- This gear turns the hollow input sleeve of a robot's reducer; a pinion beside it drives it.
- Datum: the gear's axis, at the underside of its teeth.
- Pinion: 25 teeth, module 2.5, 20° pressure angle, axis 162.5 mm away, teeth from Z -2 to 30. The ratio needed is 4.2:1.
- Input sleeve, below: 164 mm outside, 104 bore, end face at Z 3, with eight M8 threads on a 144 mm circle.
- Ball bearing, above: 120 x 150 x 16 mm, from Z 31 to 47. Its outer ring slides in the housing.
- A fixed cable tube, 100 mm across, passes through the middle.
- Load: 275 N m at peak, both ways; about 710 rpm; in grease.
- It must come off the sleeve again for repair.
- 300 a year.

A ratio of 4.2 to a 25-tooth pinion gives 105 teeth, 262.5 mm on the pitch circle. The peak tooth force is 275 / 0.131 = 2,100 N. Over a 28 mm face that is 2,100 / (28 x 2.5) = 30 MPa before the tooth-form factor, so wear matters more than strength. I use 42CrMo4, hobbed and then induction hardened. Hardening only the teeth distorts a thin ring less than case hardening all of it.

A recess 164 mm across and 3 mm deep centres the gear on the sleeve. On top, a journal of 120.02 mm takes the bearing's inner ring with a light press. These two seats are ground after hardening, so the teeth run true to both.

The bearing covers part of the screw circle, so the M8 heads are sunk just below the gear's face. The bearing also blocks their sockets, so it goes on after the screws and for a repair comes off before them. The 104 mm bore clears the cable tube by 2 mm all round.

To take the gear off again, four M8 threads, drilled 6.8 mm, go right through it between the fixing screws, on the same 144 mm circle. With the bearing and the fixing screws out, four M8 x 40 screws, threaded to the head, push on the sleeve's end face and lift the gear out of its 3 mm seat. Plain holes would give these screws no hold. Threads at 104 mm radius, where there is more room, would lie 22 mm outside the sleeve: their screws would miss its end and press on the reducer, and a puller would find no ledge of the sleeve to push against, since its bore is as wide as the gear's.

The model, in CadQuery:

```python
"""Centre gear."""

from math import atan2, cos, degrees, radians, sin
import cadquery as cq

TIGHT_JOURNAL = 0.02
MODULE = 2.5
GEAR_TEETH = 105
BACKLASH = 0.2
GEAR_WIDTH = 28
GEAR_BEARING = (120, 150, 16)
CLEAR = {3: 3.4, 4: 4.5, 5: 5.5, 6: 6.6, 8: 9, 10: 11, 12: 13.5, 16: 17.5, 20: 22}
COUNTERBORE = {5: 10, 6: 11, 8: 14, 10: 18, 12: 20, 16: 26, 20: 40}


def polar(radius, angle):
    return radius * cos(radians(angle)), radius * sin(radians(angle))


GEAR_TOP, GEAR_SCREW_CIRCLE, GEAR_RECESS = GEAR_WIDTH + 3 + GEAR_BEARING[2], 72, (164, 3)
GEAR_JOURNAL = GEAR_BEARING[0] + TIGHT_JOURNAL
BODY_RADIUS = MODULE * (GEAR_TEETH - 4) / 2
CENTRE_GEAR_PROFILE = [
    (52, GEAR_RECESS[1]),
    (GEAR_RECESS[0] / 2, GEAR_RECESS[1]),
    (GEAR_RECESS[0] / 2, 0.5),
    (GEAR_RECESS[0] / 2 + 0.5, 0),
    (BODY_RADIUS, 0),
    (BODY_RADIUS, GEAR_WIDTH),
    (64, GEAR_WIDTH),
    (64, GEAR_WIDTH + 2.5),
    (63.5, GEAR_WIDTH + 3),
    (GEAR_JOURNAL / 2, GEAR_WIDTH + 3),
    (GEAR_JOURNAL / 2, GEAR_TOP - 1),
    (GEAR_JOURNAL / 2 - 1, GEAR_TOP),
    (53, GEAR_TOP),
    (52, GEAR_TOP - 1),
]


def toothed(teeth):
    """The outline of an involute spur gear of 20 degrees, with a tooth on +X."""
    pitch = MODULE * teeth / 2
    base, root, tip = pitch * cos(radians(20)), pitch - 1.25 * MODULE, pitch + MODULE

    def roll(radius):
        t = max(radius ** 2 / base ** 2 - 1, 0) ** 0.5
        return degrees(t - atan2(t, 1))

    def half(radius):
        return 90 / teeth - degrees(BACKLASH / 4 / pitch) + roll(pitch) - roll(radius)

    # the root circle lies outside the base circle, so the flanks are involute all the way
    radii = [root + (tip - root) * k / 4 for k in range(5)]
    step = 360 / teeth
    sketch = cq.Workplane("XY").moveTo(*polar(root, -half(root)))
    for k in range(teeth):
        mid = 360 * k / teeth
        sketch = (
            sketch
            .spline([polar(r, mid - half(r)) for r in radii[1:]], includeCurrent=True)
            .threePointArc(polar(tip, mid), polar(tip, mid + half(tip)))
            .spline([polar(r, mid + half(r)) for r in radii[-2::-1]], includeCurrent=True)
            .threePointArc(polar(root, mid + step / 2), polar(root, mid + step - half(root)))
        )
    return sketch.close()


body = cq.Workplane("XZ").polyline(CENTRE_GEAR_PROFILE).close().revolve(360, (0, 0, 0), (0, 1, 0))
rim = toothed(GEAR_TEETH).circle(MODULE * (GEAR_TEETH - 6) / 2).extrude(GEAR_WIDTH)

result = (
    body.union(rim)
    .copyWorkplane(cq.Workplane("XY", origin=(0, 0, GEAR_WIDTH)))
    .polarArray(GEAR_SCREW_CIRCLE, 0, 360, 8)
    .cboreHole(CLEAR[8], COUNTERBORE[8], 9)
    .copyWorkplane(cq.Workplane("XY", origin=(0, 0, GEAR_WIDTH)))
    .polarArray(GEAR_SCREW_CIRCLE, 22.5, 360, 4)
    .hole(8)  # screws in them push on the sleeve's end
)
```
